A control box of about 3 kg is carried across sites in one hand. It needs a fixed handle on top.

- The box's lid is 1.5 mm sheet with two 5.5 mm holes, 96 mm apart.
- M5 x 10 screws come up through them from inside, each with a 1.6 mm washer, 12 mm across, between sheet and handle.
- Gloved fingers need 80 mm between the posts and 20 mm under the grip.
- The top of the handle may stand 40 mm above the sheet.
- A snatched cable or a jerk loads it with 200 N.
- Rain and bare hands. 20 boxes a year.

Round rod bent to a U is comfortable and needs no tooling of its own. With 9 mm rod on 96 mm centres there are 87 mm between the posts. Taken as a simple beam, 200 N in the middle gives 4.8 N m on 72 mm³, or 67 MPa, so mild steel is enough.

Each corner bends at 15 mm on the rod's centreline, and the posts below are 12 mm straight. That gives 22.5 mm under the grip, plus the washer, and a top 33 mm above the sheet.

The straight posts also set the threads. M5 is tapped 9 mm deep, and its drill goes to 11.4 mm, just short of the bend. A 2 mm wall is left round the thread, and the screws engage nearly 7 mm. Chrome takes the weather and the hands.

The part in CadQuery (millimetres):

```python
"""Box handle. x points up, from the washers' tops; z runs from post to post, and the origin is the middle of one post's foot."""

import cadquery as cq

PITCH = {2: 0.4, 3: 0.5, 4: 0.7, 5: 0.8, 6: 1, 8: 1.25}
GRIP_D = 9
GRIP_SPAN = 96
GRIP_R = 15
GRIP_POST = 12
GRIP_THREAD = 9


def tapped(body, size, depth, places, on):
    """Blind threads down from a plane, on a tap drill that goes three pitches further."""
    return (
        body.copyWorkplane(cq.Workplane(on))
        .pushPoints(places)
        .cboreHole(size - PITCH[size], size, depth, depth + 3 * PITCH[size])
    )


path = (
    cq.Workplane("XZ")
    .hLine(GRIP_POST)
    .tangentArcPoint((GRIP_R, GRIP_R))
    .vLine(GRIP_SPAN - 2 * GRIP_R)
    .tangentArcPoint((-GRIP_R, GRIP_R))
    .hLine(-GRIP_POST)
)

handle = cq.Workplane("YZ").circle(GRIP_D / 2).sweep(path)
handle = tapped(handle, 5, GRIP_THREAD, [(0, 0), (GRIP_SPAN, 0)], "ZY")

result = handle
```
